Plucked tea shoots are blown into a bin on a field robot. This part forms its floor and two ends; ten are needed a year.

Datum: middle of the floor's underside; x long, y to the back, z up.
- Flat panels, 496 x 214.5 mm and 1.5 mm thick, are welded on at front and back, outer faces 206 mm apart.
- A basket inside stands on runners 492 mm long and 200 mm apart outside.
- Left end: inlet spigot of 68 mm at y = -50, z = 150, with four M5 screws on a 60 mm square.
- Right end: blower inlet of 44 mm at y = 0, z = 100, with four M5 screws on a 104 mm square.
- Deck screws M6 from below at x = ±100, y = 30.
- Lid: one M4 screw in each end at y = 0, z = 206; its gasket seals on the rim.
- Loads: 3 kg of leaf, 0.9 kPa suction. Rain and dew must drain.

All the connections lie in the floor and the two ends, so one folded sheet carries them and the front and back panels stay plain. The sheet is 1.5 mm 5052-H32, which bends without cracking at an inside radius of 1.5 mm and welds well. It is laser-cut, folded into a U and coated after welding.

Outside it is 496 mm long and 214.5 mm high. That leaves 493 mm inside, half a millimetre at each end of the basket's runners. Its depth of 203 mm fits between the two panels.

Suction puts only 0.0009 x 203 x 214.5 = 39 N on an end, so the thin sheet is enough. It is too thin to tap, so every screw position is a hole for a self-clinching nut: M6 in the floor, M5 for inlet and blower, M4 for the lid. The inlet hole is 68.5 mm, a close fit on the spigot. Two 4 mm drains stand near the front corners.

The part in OpenSCAD (millimetres):

```openscad
// Bin.

$fn = 96;

eps = 0.01;
SIDES = [-1, 1];
// self-clinching nuts: hole
CLINCH_M4 = 5.4;
CLINCH_M5 = 6.4;
CLINCH_M6 = 8.7;
DECK_X = -40;  // the deck lies left of the frame's middle
RAIL_Y = 595;
BAR_OVERHANG = 25;  // its middle from the rail's
BAR_SCREWS_X = [-500, -300, -100, 100, 300, 500];  // from the middle of the deck
BAR_SCREWS_Y = 20;
BOX = [500, 210, 220];
BOX_AT = [160, 610];
BOX_T = 1.5;
LID_GAP = 0.5;
LID_BOLT = 14;
GASKET_T = 4;
STANDPIPE_AT = [-50, 150];
STANDPIPE_BOLTS = 30;
STANDPIPE_HOLE = 68.5;
DRAIN_D = 4;
DRAINS_X = [-220, 220];
DRAINS_Y = -92;
BLOWER_Z = 100;
BLOWER_INLET = 44;
BLOWER_BOLTS = 52;

// Outside of the box under its lid.
long = BOX[0] - 2 * (BOX_T + LID_GAP);
deep = BOX[1] - 2 * (BOX_T + LID_GAP);
high = BOX[2] - BOX_T - GASKET_T;

// Where the deck's screws come up through the floor.
box_screws = [
    for (x = BAR_SCREWS_X)
        if (abs(DECK_X + x - BOX_AT[0]) < BOX[0] / 2)
            [DECK_X + x - BOX_AT[0], RAIL_Y + BAR_OVERHANG + BAR_SCREWS_Y - BOX_AT[1]]
];

function corners(a, b) = [for (i = SIDES, j = SIDES) [i * a, j * b]];

module bore(d) {
    translate([0, 0, -eps])
        cylinder(d = d, h = BOX_T + 2 * eps);
}

module floor_bore(spot, d) {
    translate([spot[0], spot[1], 0])
        bore(d);
}

// Through the left (-1) or right (1) wall, at spot = [y, z].
module wall_bore(side, spot, d) {
    translate([side * long / 2, spot[0], spot[1]])
        rotate([0, -90 * side, 0])
            bore(d);
}

// Rectangle standing on y = 0, with its lower corners rounded.
module round_bottom(w, h, r) {
    hull() {
        for (side = SIDES)
            translate([side * (w / 2 - r), r])
                circle(r);
        translate([-w / 2, r])
            square([w, h - r]);
    }
}

// Section of the folded sheet.
module folded() {
    difference() {
        round_bottom(long, high, 2 * BOX_T);
        translate([0, BOX_T])
            round_bottom(long - 2 * BOX_T, high, BOX_T);
    }
}

module bin_body() {
    difference() {
        rotate([90, 0, 0])
            linear_extrude(deep - 2 * BOX_T, center = true)
                folded();

        for (spot = box_screws)
            floor_bore(spot, CLINCH_M6);
        for (side = SIDES)
            wall_bore(side, [0, BOX[2] - LID_BOLT], CLINCH_M4);
        for (x = DRAINS_X)
            floor_bore([x, DRAINS_Y], DRAIN_D);

        wall_bore(-1, STANDPIPE_AT, STANDPIPE_HOLE);
        for (c = corners(STANDPIPE_BOLTS, STANDPIPE_BOLTS))
            wall_bore(-1, STANDPIPE_AT + c, CLINCH_M5);

        wall_bore(1, [0, BLOWER_Z], BLOWER_INLET);
        for (c = corners(BLOWER_BOLTS, BLOWER_BOLTS))
            wall_bore(1, [0, BLOWER_Z] + c, CLINCH_M5);
    }
}

bin_body();
```
